A driverless pallet truck needs a floor for the left half of its drive body, 150 a year. Positions are (x, y) from the fork heel and the centreline; the floor's top is 250 mm above ground. A skirt surrounds it, with its inner face at y = 464 from x = 55 to 178, then closing in by 6° toward a front at about x = 502. A rib runs beneath from y = 182 to 190, and the steered drive needs everything inside 182. An 80 mm square scanner hangs through at (427, 354), on M5 screws 50 mm to either side in y. A suspension post stands at (335, 210) on an M12 screw from below, and pulls up with 2.1 kN laden, and up to 4.5 kN over bumps. The pump takes M8 screws at (332, 277) and (332, 393), the battery socket M6 at (186, 266) and (186, 356). Two lift-link lugs below, around (190, 251), push up with 6.2 kN; they are 60 mm long in x and 10 mm thick, with their middles at y = 231 and 272. Charging cables are tied down near y = 250.

The floor has to join many units to the frame in one flat level, so I make it a single laser-cut plate of S235, tapped where screws enter from above. It is 8 mm thick, which gives the M8 pump screws a thread as long as their diameter.

Its outline follows the skirt's inner face and ends straight at y = 182, flush with the rib. The link lugs push close to that rib: as a beam from rib to skirt, the plate passes 6.2 x 212 / 274 = 4.8 kN to the rib and the rest to the skirt.

The scanner's window is 82 mm square, 1 mm clear all round. The post's hole is 13.5 mm for an M12 screw, so the post can be set true before it is tightened. Four 10 mm holes, at x = 250 and 440, take the cable ties.

The battery socket's hole at (186, 266) comes out below against the outer link lug, which covers 2 mm of it, and the lug's inner weld would run across it. So the hole is tapped before the lug goes on, and that weld leaves out 20 mm there, from x = 176 to 196. The lug pushes up against the plate, so its weld can spare them. The socket's screws are M6 x 10: through its 4 mm foot they enter the plate by 6 mm, and end 2 mm above its underside.

The model, in build123d:

```python
"""Left floor. z = 0 is its underside, 242 mm above ground."""

from math import acos, radians, sin, tan
from build123d import *

BODY_HALF = 470
BODY_X = 55
SEAM_X = 178
SIDE_TAPER, CORNER_X, CORNER_R, NOSE_X, NOSE_HALF, NOSE_R = 6, 478, 90, 512, 150, 1000
CORNER_Y = BODY_HALF - (CORNER_X - SEAM_X) * tan(radians(SIDE_TAPER))
SKIRT_T = 6
FLOOR_T = 8
FLOOR_Y = 182
SOCKET_Y = 311
SOCKET_SCREWS = [(186, SOCKET_Y - 45), (186, SOCKET_Y + 45)]
PUMP_SCREWS = [(332, 277), (332, 393)]
CORNER_LIDAR, CORNER_LIDAR_EARS = (427, 354), (-50, 50)
SCANNER_SIDE = 80
SCANNER_R = 12
EDGE_HOLE = (340, -428)
EDGE_GROMMET = (13, 7)
FLOOR_TIES = [(x, y) for x in (250, 440) for y in (238, 270)]
STEER_X = 335
POST_Y = 210
PLANES = {"x": Plane.YZ, "y": Plane.XZ, "z": Plane.XY}
WAYS = {"x": Vector(1, 0, 0), "y": Vector(0, 1, 0), "z": Vector(0, 0, 1)}
CUT = Mode.SUBTRACT


def across(axis, at):
    """The sketch plane square to an axis. Its coordinates are (y, z), (x, z) or (x, y)."""
    return PLANES[axis].offset(-at if axis == "y" else at)


def track(points, closed=True):
    """Lines through corners (u, v) or (u, v, radius), with an arc at each corner that has a radius."""
    spots, turns = [Vector(*p[:2]) for p in points], []
    for k, spot in enumerate(spots):
        if len(points[k]) < 3 or not closed and k in (0, len(spots) - 1):
            turns.append((spot, None, spot))
            continue
        back, on, radius = (spots[k - 1] - spot).normalized(), (spots[(k + 1) % len(spots)] - spot).normalized(), points[k][2]
        half = acos(back.dot(on)) / 2
        turns.append((spot + back * (radius / tan(half)), spot + (back + on).normalized() * (radius / sin(half) - radius), spot + on * (radius / tan(half))))
    edges = []
    for k, (start, middle, end) in enumerate(turns):
        if middle is not None:
            edges.append(Edge.make_three_point_arc(start, middle, end))
        following = turns[(k + 1) % len(turns)][0]
        if (closed or k + 1 < len(turns)) and (following - end).length > 1e-6:
            edges.append(Edge.make_line(end, following))
    return Wire(edges)


def outline(points):
    return Face(track(points))


def inset(points, by):
    """An open run of corners, moved square to itself toward its left."""
    spots, moved = [Vector(*p[:2]) for p in points], []
    lefts = [Vector(0, 0, 1).cross((b - a).normalized()) for a, b in zip(spots, spots[1:])]
    for k, spot in enumerate(spots):
        before, after = lefts[max(k - 1, 0)], lefts[min(k, len(lefts) - 1)]
        new = spot + (before + after) * (by / (1 + before.dot(after)))
        moved.append((new.X, new.Y, *(r - by * (1 if before.cross(after).Z > 0 else -1) for r in points[k][2:])))
    return moved


def prism(axis, face, start, end, mode=Mode.ADD):
    """Extrudes an outline along an axis."""
    extrude(across(axis, start) * face, amount=abs(end - start), dir=WAYS[axis] * (1 if end > start else -1), mode=mode)


def window(axis, us, vs, radius, start, end):
    prism(axis, outline([(us[0], vs[0], radius), (us[1], vs[0], radius), (us[1], vs[1], radius), (us[0], vs[1], radius)]), start, end, CUT)


def barrel(axis, diameter, start, end, spots=((0, 0),), mode=Mode.ADD):
    with Locations(across(axis, (start + end) / 2)), Locations(*spots):
        Cylinder(diameter / 2, abs(end - start), mode=mode)


def holes(axis, diameter, start, end, spots=((0, 0),)):
    barrel(axis, diameter, start, end, spots, CUT)


def round_the_nose(*tail):
    """The body's plan, counter-clockwise from the right side. tail: the left side's corners behind the front corner."""
    left = [(NOSE_X, NOSE_HALF, NOSE_R), (CORNER_X, CORNER_Y, CORNER_R), *tail]
    return [(p[0], -p[1], *p[2:]) for p in left[::-1]] + left


BASE_PLAN = round_the_nose((SEAM_X, BODY_HALF, 100), (BODY_X, BODY_HALF))
side = 1

with BuildPart() as part:
    with BuildSketch():
        add(outline(inset(BASE_PLAN, SKIRT_T)))
        with Locations((0, side * FLOOR_Y)):
            Rectangle(2 * NOSE_X, BODY_HALF, align=(Align.MIN, Align.MIN if side > 0 else Align.MAX), mode=Mode.INTERSECT)
    extrude(amount=FLOOR_T)
    (x, y), half = CORNER_LIDAR, SCANNER_SIDE / 2 + 1
    window("z", (x - half, x + half), (side * y - half, side * y + half), SCANNER_R + 1, 0, FLOOR_T)
    holes("z", 5, 0, FLOOR_T, [(x, side * y + ear) for ear in CORNER_LIDAR_EARS])
    holes("z", 13.5, 0, FLOOR_T, [(STEER_X, side * POST_Y)])  # wide, so that the post can be set true
    if side > 0:
        holes("z", 8, 0, FLOOR_T, PUMP_SCREWS)
        holes("z", 6, 0, FLOOR_T, SOCKET_SCREWS)  # tapped before the link lugs go on; the outer lug's inner weld leaves out x = 176 to 196
        holes("z", 10, 0, FLOOR_T, FLOOR_TIES)
    else:
        holes("z", EDGE_GROMMET[0], 0, FLOOR_T, [EDGE_HOLE])

result = part.part
```
